Design the turning core of a wafer lock for a fuel cap. Depths run from the housing's front face, along the lock's axis.

- Housing: bore 12.8 at the front, narrowing 0.5° a side to a depth of 15.9, then 11.2 across to its end at 17.1.
- Key: 1.9 thick and 6.2 wide; its shoulder stops 4.35 in front, and its tip reaches 15.75 deep.
- Wafers: five, 5 wide and 1.21 thick, at 0.75 and every 2.5 from there. Each slides crosswise on a spring 2 across, which lies 3.6 to the left or right in turn.
- Front: a steel cap 0.38 thick, 19.4 inside, is crimped on. Behind it a shutter 8.4 wide and 2.7 deep slides 2.25 against a like spring.
- Rear: a cam 1.9 thick, with its front face at 17.35, must turn with the core. Prising pulls it backward with 341 N, 10.3 off the axis.

Road spray; 30,000 a year.

Narrow slots, a keyway and a shaped tail in one small piece suit zinc die casting, chrome plated. The die's halves form the wafer slots and spring pockets, with 1° of draft from the parting. Two slides form the keyway and the tail.

The body is 12.66 across and runs with 0.07 mm of play all round. The head is 19.4 across, with a recess 3 mm deep for the shutter and a sloped back edge for the crimp. It also bears on the housing when the cam is prised.

The tail is 7 mm round with flats 5.4 apart, which turn the cam. It is cast longer and riveted to a head 9.6 across. Prying about the far edge of the plug's end raises 341 N to 341 × 15.8 / 5.5 = 980 N in the tail, or 29 MPa on 33.6 mm². The rivet is still to be tested.

The part in CadQuery (millimetres):

```python
"""Lock plug; its tail is riveted over the cam. z runs backward along the lock's axis, and the housing's front face lies at z = 6.05"""

from math import radians, sqrt, tan
import cadquery as cq

FACE_Z = 1.7
STRIP_T = 0.38
HEAD_D = 19.4
HEAD_Z = 5.9
RECESS_DEPTH = 3
PLUG_R = 6.33
BORE_DRAFT = 0.5
LOCK_DRAFT = 1
HOUSING_Z = 23.2
TAIL_D = 7
TAIL_AF = 5.4
RIVET_D = 9.6
RIVET_H = 1.3
BOLT_T = 1.9
BOLT_HUB_R = 5.9
WAFER_T = 1.21
WAFER_W = 5
WAFER_ARM = 1.6
WAFER_SPRING_X = 3.6
WAFER_OUT = 1.4
SHUTTER_W = 8.4
SHUTTER_TIP = -1.15
SHUTTER_BACK = 2.9
SHUTTER_TRAVEL = 2.25
WAFER_SIDES = (-1, 1, -1, 1, -1)  # where each spring lies; the first is clear of the shutter
SLOT_DRAFT = 1
CRIMP_Z = 4.4
CRIMP_ANGLE = 25
PLUG_Z = FACE_Z + STRIP_T
BOLT_Z = HOUSING_Z + 0.2
KEY_T = 1.9
KEY_SHOULDER = 17.7
KEY_TIP = 37.8
BLADE_Y = 3.1
CODE = (2, 4, 2, 3, 1)
FIRST_CUT = 22.8
CUT_PITCH = 2.5
CUT_STEP = 0.4
CUTS = [(FIRST_CUT + i * CUT_PITCH, BLADE_Y - (depth - 1) * CUT_STEP) for i, depth in enumerate(CODE)]
WAFER_Z = [x - KEY_SHOULDER + FACE_Z for x, _ in CUTS]
KEYWAY_X, KEYWAY_Y, KEYWAY_Z = KEY_T / 2 + 0.15, BLADE_Y + 0.08, KEY_TIP - KEY_SHOULDER + FACE_Z + 0.3
LOCK_SPRING = dict(wire=0.2, outer=2, active_coils=7, free_length=6.6, fitted_length=5.6)


def slope(angle, run):
    return tan(radians(angle)) * run


def level(z):
    return cq.Workplane("XY", origin=(0, 0, z))


def plug_r(z):
    return PLUG_R - slope(BORE_DRAFT, z - HEAD_Z)


def keyway():
    """Shutter recess and keyway of the plug"""
    floor = PLUG_Z + RECESS_DEPTH
    back, wide = SHUTTER_BACK + SHUTTER_TRAVEL + 0.05, SHUTTER_W / 2 + 0.22
    seat = SHUTTER_BACK + LOCK_SPRING["fitted_length"] + 0.03
    tip = SHUTTER_TIP - 0.12
    recess = (
        level(PLUG_Z)
        .polyline([(tip, -wide), (back, -wide), (back, -1.25), (seat, -1.25),
                   (seat, 1.25), (back, 1.25), (back, wide), (tip, wide)])
        .close()
        .extrude(RECESS_DEPTH, taper=LOCK_DRAFT)
    )
    slot = level(floor).rect(2 * KEYWAY_X + 0.2, 2 * KEYWAY_Y + 0.26).extrude(KEYWAY_Z - floor, taper=0.6)
    return recess.union(slot)


def spring_pocket(i):
    """Room for the arm and the spring of a wafer; they lie left and right in turn"""
    floor_y = WAFER_ARM + WAFER_OUT - LOCK_SPRING["fitted_length"]
    return (
        cq.Workplane("XZ", origin=(WAFER_SIDES[i] * WAFER_SPRING_X, HEAD_D / 2, WAFER_Z[i]))
        .circle(LOCK_SPRING["outer"] / 2 + 0.38)
        .extrude(HEAD_D / 2 - floor_y, taper=LOCK_DRAFT)
    )


shoulder = HOUSING_Z - 1.4
edge_r = 2 * STRIP_T
plug = (
    cq.Workplane("XZ")
    .moveTo(0, PLUG_Z)
    .lineTo(HEAD_D / 2 - edge_r, PLUG_Z)
    .tangentArcPoint((HEAD_D / 2, PLUG_Z + edge_r), relative=False)
    .lineTo(HEAD_D / 2, CRIMP_Z)
    .lineTo(HEAD_D / 2 - slope(CRIMP_ANGLE, HEAD_Z - 0.1 - CRIMP_Z), HEAD_Z - 0.1)
    .lineTo(PLUG_R, HEAD_Z)
    .lineTo(plug_r(shoulder), shoulder)
    .lineTo(BOLT_HUB_R - 0.4, shoulder + 0.05)
    .lineTo(BOLT_HUB_R - 0.4, BOLT_Z)
    .lineTo(0, BOLT_Z)
    .close()
    .revolve(360, (0, 0, 0), (0, 1, 0))
)

# Tail with flats for the cam, and the rivet's head
flat_x = sqrt((TAIL_D / 2) ** 2 - (TAIL_AF / 2) ** 2)
tail = (
    level(BOLT_Z)
    .moveTo(-flat_x, -TAIL_AF / 2)
    .lineTo(flat_x, -TAIL_AF / 2)
    .threePointArc((TAIL_D / 2, 0), (flat_x, TAIL_AF / 2))
    .lineTo(-flat_x, TAIL_AF / 2)
    .threePointArc((-TAIL_D / 2, 0), (-flat_x, -TAIL_AF / 2))
    .close()
    .extrude(BOLT_T, taper=BORE_DRAFT)
)
rivet_z = BOLT_Z + BOLT_T
head = (
    cq.Workplane("XZ")
    .moveTo(0, rivet_z)
    .lineTo(RIVET_D / 2, rivet_z)
    .lineTo(RIVET_D / 2, rivet_z + RIVET_H - 0.8)
    .tangentArcPoint((RIVET_D / 2 - 0.8, rivet_z + RIVET_H), relative=False)
    .lineTo(0, rivet_z + RIVET_H)
    .close()
    .revolve(360, (0, 0, 0), (0, 1, 0))
)
plug = plug.union(tail).union(head).cut(keyway())

# Wafer slots, narrowest at the parting
for i, z in enumerate(WAFER_Z):
    for side in (1, -1):
        slot = (
            cq.Workplane(cq.Plane(origin=(0, side * HEAD_D / 2, z), xDir=(1, 0, 0), normal=(0, -side, 0)))
            .rect(WAFER_W + 0.3 + 2 * slope(SLOT_DRAFT, HEAD_D / 2), WAFER_T + 0.2 + 2 * slope(SLOT_DRAFT, HEAD_D / 2))
            .extrude(HEAD_D / 2, taper=SLOT_DRAFT)
        )
        plug = plug.cut(slot)
    plug = plug.cut(spring_pocket(i))

result = plug
```
